At the rear of a robot's upper arm, a cable comes up from below and bends into a hollow shaft. It needs a cover against hands and spatter.

Origin: the shaft's axis on the flat rear face of the gear case. The face has four M6 threads, 88 to each side and 60 above and below the axis. The cable is 17 thick. It is clipped 105 below the axis, about 25 off the face, and works to and fro as the shaft turns ±300°. Keep some 85 mm free behind the face at the shaft's mouth for its bend. The cable must enter from below without a sharp edge to rub on.

The cover carries nothing, should be light, and comes off for inspection with a screwdriver or key. 1,500 a year.

This is a deep, light shell without load. At 1,500 a year a single forming tool is enough, so it is vacuum-formed from ABS, then trimmed and drilled. With the end wall that the tool forms at the mouth, the hump has about 100,000 mm² of surface over an opening of 40,000, so the sheet is drawn to 0.4 of its thickness on average. It starts 6 mm thick, which leaves walls of about 2.4, near the 2.5 drawn; a 2.5 mm sheet would end at 1 mm. The flange is hardly drawn and stays up to 6 thick, which the screws' length must allow for; the model still has the flange 2.5 thick.

The hump is 152 wide inside, which passes between the screws. It is about 97 deep just above the shaft's axis, more than the 85 asked, and deepens to 115 toward the lower end, where the cable comes in. Above the axis the roof slopes down to the face, so that nothing lies on it.

The walls lean by 4° to release from the tool, and the edges are well rounded, so the sheet isn't drawn thin there. The end wall stiffens the lower edge. A flat flange on three sides of the hump, 194 wide, takes the four screws in 7 mm holes.

An open lower end wouldn't keep hands out: it would be 118 deep and about 150 wide, and the turning shaft's axis is only 150 above it. So the end wall is left standing there, with only a notch for the cable trimmed into it, 25 wide and 40 deep from the face, as the cable reaches about 34 off it. The notch is open toward the face, so the cover comes off over the cable, and its edges are rounded by 1. Beside the cable a finger gets in at most, and the shaft, 85 thick, begins over 100 above the wall.

The part in CadQuery (millimetres):

```python
"""Cable cover."""

import cadquery as cq

CABLE_COVER = [(-150, 0), (112, 0), (5, 98, 25), (-150, 118)]  # up, rearward
CABLE_COVER_HALF, CABLE_COVER_WALL, CABLE_COVER_SCREWS = 76, 2.5, (176, 120)
CABLE_NOTCH = (25, 40)  # in the end wall, where the cable comes in: width, depth from the face


def cable_cover_form(grow):
    """The cable cover's hump with its end wall, `grow` outside its inner face; y points down."""
    (bottom, _), (top, _), (knee, knee_out, radius), (_, out) = CABLE_COVER
    half = CABLE_COVER_HALF + grow
    y0, y1 = -top - 40, grow - CABLE_COVER_WALL - bottom
    form = cq.Workplane("XY").center(0, (y0 + y1) / 2).rect(2 * half, y1 - y0).extrude(out + 30, taper=4)

    slope = (out - knee_out) / (knee - bottom)
    side = (
        cq.Workplane("YZ")
        .polyline([
            (-top - 20 * (top - knee) / knee_out, -20),
            (60 - bottom, -20),
            (60 - bottom, out + 60 * slope),
            (-knee, knee_out),
        ])
        .close()
    )
    if grow:
        side = side.offset2D(grow, "intersection")
    side = (
        side.extrude(100, both=True)
        .edges(cq.selectors.NearestToPointSelector((0, -knee, knee_out)))
        .fillet(radius + grow)
    )
    return (
        form.intersect(side)
        .edges()
        .filter(lambda e: e.Center().z > 5 and (abs(e.Center().x) > 50 or e.Center().y > 100))
        .fillet(12 + grow)
    )


(bottom, _), (top, _) = CABLE_COVER[:2]

# The flange ends at the end wall's rounded corners
y0, y1 = -top - 8, -bottom - 10
flange = (
    cq.Workplane("XY")
    .center(0, (y0 + y1) / 2)
    .rect(2 * (CABLE_COVER_HALF + 21), y1 - y0)
    .extrude(CABLE_COVER_WALL)
)
part = cable_cover_form(CABLE_COVER_WALL).union(flange).cut(cable_cover_form(0))

# The cable's notch, with both its edges rounded
width, depth = CABLE_NOTCH
notch = (
    cq.Workplane("XZ", origin=(0, -bottom, 0))
    .center(0, (depth - 1) / 2)
    .rect(width, depth + 1)
    .extrude(20, both=True)
    .edges("|Y and >Z")
    .fillet(10)
)
part = (
    part.cut(notch)
    .edges("not |Y")
    .filter(
        lambda e: abs(e.Center().x) < width / 2 + 1
        and e.Center().y > 130
        and 5 < e.Center().z < depth + 1
    )
    .fillet(1)
)

screw_holes = cq.Workplane("XY").rarray(*CABLE_COVER_SCREWS, 2, 2).circle(7 / 2).extrude(CABLE_COVER_WALL)

result = part.cut(screw_holes)
```
